- Job: keeps parts apart on a robot's 20 mm wheel shafts. One sits between the two tapered roller bearings of each of four axles, and one beside each of two chain sprockets.
- Between bearings: the inner rings' facing ends are 27 across. The gap between them is 9.0 to 9.7, depending on the bearings' width. It must leave each pair 0.02 to 0.05 of end play.
- Beside a sprocket: 9 long, against a thin grease shield.
- Round it: a housing bore of 36.5.
- Load: an M6 end screw clamps the row with up to 9.5 kN.
- It turns with the shaft, in grease or inside a closed hull.
- 240 a year.

No fixed length can hold 0.03 of end play when the gap itself varies by 0.7. The part is therefore a plain ring that a lathe can face quickly: 9 long as drawn, while those for the bearings are parted off longer, and faced to the measured gap plus the end play. Loose shims would do it too, but could be lost or mixed up at the next service.

The bore is 20.1, to slide on the shaft. The outside is 25, inside the 27 of the bearing ends, so the ring can't touch a cage or the housing. With 0.3 chamfers, its faces keep 131 mm², and the clamp presses them with 9,500/131 = 73 MPa. Turned 6061 yields near 275, so a harder material would gain nothing.

CAD program (OpenSCAD, mm):

```openscad
// Shaft spacer.

$fn = 96;

SPACER_L = 9;

// The profile of a plain ring.
module tube(bore, d, z0, z1, edge = 0) {
    r0 = bore / 2;
    r1 = d / 2;
    polygon([
        [r0 + edge, z0], [r1 - edge, z0],
        [r1, z0 + edge], [r1, z1 - edge],
        [r1 - edge, z1], [r0 + edge, z1],
        [r0, z1 - edge], [r0, z0 + edge]
    ]);
}

module shaft_spacer() {
    rotate_extrude()
        tube(20.1, 25, 0, SPACER_L, 0.3);  // the one between the cones is faced to their measured gap plus the end play, and stays with its housing
}

shaft_spacer();
```
